Left and right, the spill tray of our cabinet needs a wall that also catches drips from the side panels. We use two per tray, 80 a year.

Measure inward from the tray's outer side face, and upward from the floor of the room. The PP tray floor has a rebate along this edge, 12.2 mm wide, with its bottom at 159 mm; the floor beside it lies at 170 mm. The front and rear walls are PP, stand 922 mm apart and have rebates 3 mm deep for this wall's ends. Their rim is at 222 mm, and the tray must hold liquid to that level.

Drops fall from a skirt on the side panel, 9 mm inward, from a height of 227 mm. They must end up in the tray.

On the left, two upright PP boards are welded to the wall's inner face; on the right, a cable saddle. The boards stand edge to edge over 415 mm, rise far above the rim, and end 51 mm or more from the front and rear walls. A full tray pushes with 12 N. The liquids are dilute HF and HCl.

The drops land 9 mm in from the outer face, which is on top of a wall that fills the 12.2 mm rebate. On a flat top they could run off either way, so the top has to steer them.

I bevel it at 45°, falling inward. The bevel takes 11 of the 12 mm and leaves a ridge 1 mm wide at the outer face. That ridge is at the full 222 mm, so the tray loses no depth. A drop lands on the slope and runs inward. Behind the two boards on the left it meets their faces: there slope and boards form a gutter 11 mm deep, and the drops run along it to its open ends and into the tray. The gutter is level, so a little liquid stays in it.

The section is the same from end to end, so the wall is ripped from 12 mm PP sheet with the saw tilted, then cut to length. PP welds to the floor, walls and boards and resists the acids.

It is 63 mm high, from the rebate to the rim, and 928 mm long, which fills both end rebates: 922 + 2 × 3. Between floor and bevel, 41 mm of flat inner face remain for what is welded on. The liquid's 12 N hardly stresses it.

CAD program (FreeCAD, mm):

```python
"""Sump side wall. Its top falls to the inner face, z = 0, and takes the drip of a side skirt.

The origin is at mid-length and half height, 190.5 mm above the room's floor. x runs along the wall, y up and z outward.
"""

import FreeCAD as App
import Part
from FreeCAD import Vector

SHEET = 12
HOUSING = 3
SUMP_D = 946
SUMP_H = 60
RIM_BEVEL = 11

long, half = SUMP_D - 2 * (SHEET - HOUSING), (SUMP_H + HOUSING) / 2
corners = [(-half, 0), (half - RIM_BEVEL, 0), (half, RIM_BEVEL), (half, SHEET), (-half, SHEET)]
outline = Part.makePolygon([Vector(-long / 2, y, z) for y, z in corners + corners[:1]])
piece = Part.Face(outline).extrude(Vector(long, 0, 0))

result = piece
Part.show(result)
```
